Three of a drone's six propellers turn clockwise seen from above, and each has two of these folding blades. Its datum is the vertical pivot, 39 mm from the shaft, at the root's mid-height; the tip must run on a 762 mm circle. A brass spool must be held fast in the root: 11 mm body, 5.8 mm between two 18 mm flanges, 7.8 mm overall. The hub's slot is 10 mm high and must let the blade fold back by at least 130° both ways. Each blade lifts 32 N at 3,000 rpm in hover and 75 N at 4,500 rpm. It flies through spray mist and sun. The need is 1,800 a year, in closely matched weights.

A twisted blade at 1,800 a year, with weights that must match, suits injection moulding round the spool. Nylon with 30 % glass gives stiffness at low mass. The gate sits on a small flat at the root, out of the airflow.

The blade is 342 mm long from its pivot. The chord peaks at 62 mm (59 mm seen from above) about a third of the way out. Pitch falls from 19° to 7° as speed grows toward the tip, and thickness from about 5 to 1.6 mm.

At about 60 g, with its centre of mass 0.17 m from the shaft, it pulls 2.3 kN at 4,500 rpm. The 28 mm eye leaves 17 x 5.8 mm beside the spool: 23 MPa.

Lift adds about 18 N m at the pivot. The pull cancels that once the centre of mass rises 8 mm. The blade is moulded rising toward its tip, up to 9 mm, and flexing must give the rest; this has to be tested.

The part in CadQuery (millimetres):

```python
"""Blade CW."""

import math
import cadquery as cq

PROPELLER_D = 762
PIVOT_X = 39
ROOT_T = 7.8
EYE_R, EYE_T, ROOT_NOSE, ROOT_DRAFT, GATE_FLAT = 14, 5.8, (8, 10), 0.05, 0.2  # the blade's solid root; its nose: place and radius
EYE_BUSH_D = 11
BLADE_L = PROPELLER_D / 2 - PIVOT_X
BLADE_ROWS = [(7, 10, -10, 4.8, 0, 0), (20, 15, -12.5, 5.2, 4, -0.5), (38, 19, -17, 5, 14, 0), (60, 22, -28, 4.4, 19, 0), (85, 24, -34, 4.4, 19, 0.5),
              (115, 26, -33, 4.3, 17, 1),
              (150, 26, -29, 4, 14, 2), (200, 24, -23, 3.5, 11, 4), (250, 20, -17, 2.9, 9, 5.5), (300, 14, -11, 2.3, 8, 7.5), (346, 7, -7, 1.6, 7, 9)]
TRAILING_EDGE_T, CAMBER, TIP_R = 0.8, 0.04, 8


def tan(degrees):
    return math.tan(math.radians(degrees))


def cos(degrees):
    return math.cos(math.radians(degrees))


def sin(degrees):
    return math.sin(math.radians(degrees))


def blade_line(row, share):
    """A point of a blade section's mean line: share 0 at the leading edge, 1 at the trailing edge."""
    x, lead, trail, _, angle, rise = row
    y = lead + (trail - lead) * share
    return cq.Vector(x, y, rise + y * tan(angle) + 4 * CAMBER * min(angle / 10, 1) * (lead - trail) * share * (1 - share))


def blade_section(row):
    shares = [0.02, 0.08, 0.18, 0.32, 0.5, 0.68, 0.85, 1]
    halves = [0.3, 0.62, 0.88, 1, 0.93, 0.7, 0.38, 0]
    skin = [[blade_line(row, s) + cq.Vector(0, 0, side * (TRAILING_EDGE_T * (s > 0.1) * (1 - h) + row[3] * h) / 2) for s, h in zip(shares, halves)]
            for side in (1, -1)]
    points = [*skin[0][::-1], blade_line(row, 0), *skin[1]]
    return cq.Wire.assembleEdges([cq.Edge.makeSpline(points, parameters=list(range(len(points)))), cq.Edge.makeLine(points[-1], points[0])])


def root_outline(inset, z):
    reach, eye, nose = ROOT_NOSE[0], EYE_R - inset, ROOT_NOSE[1] - inset
    lean = math.degrees(math.asin((eye - nose) / reach))
    flat_x = GATE_FLAT - eye
    flat_y = math.sqrt(eye**2 - flat_x**2)
    return (
        cq.Workplane("XY", origin=(0, 0, z))
        .moveTo(flat_x, -flat_y)
        .threePointArc((-eye * sin(lean), -eye * cos(lean)), (eye * sin(lean), -eye * cos(lean)))
        .lineTo(reach + nose * sin(lean), -nose * cos(lean))
        .threePointArc((reach + nose, 0), (reach + nose * sin(lean), nose * cos(lean)))
        .lineTo(eye * sin(lean), eye * cos(lean))
        .threePointArc((-eye * sin(lean), eye * cos(lean)), (flat_x, flat_y))
        .close()
        .val()
    )


def make_blade_ccw():
    plan = (
        cq.Workplane("XY")
        .box(BLADE_L - TIP_R, 100, 60, centered=(False, True, True))
        .union(cq.Workplane("XY", origin=(BLADE_L - TIP_R, 0, -30)).ellipse(TIP_R, 1.5 * TIP_R).extrude(60))
    )
    root = cq.Solid.makeLoft([root_outline(abs(side) * ROOT_DRAFT, side * EYE_T / 2) for side in (-1, 0, 1)], True)
    bush = cq.Workplane("XY", origin=(0, 0, -ROOT_T / 2)).circle(EYE_BUSH_D / 2).extrude(ROOT_T)
    return (
        cq.Workplane(obj=cq.Solid.makeLoft([blade_section(row) for row in BLADE_ROWS]))
        .intersect(plan)
        .union(cq.Workplane(obj=root))
        .cut(bush)
    )


result = make_blade_ccw().mirror("XZ")
```
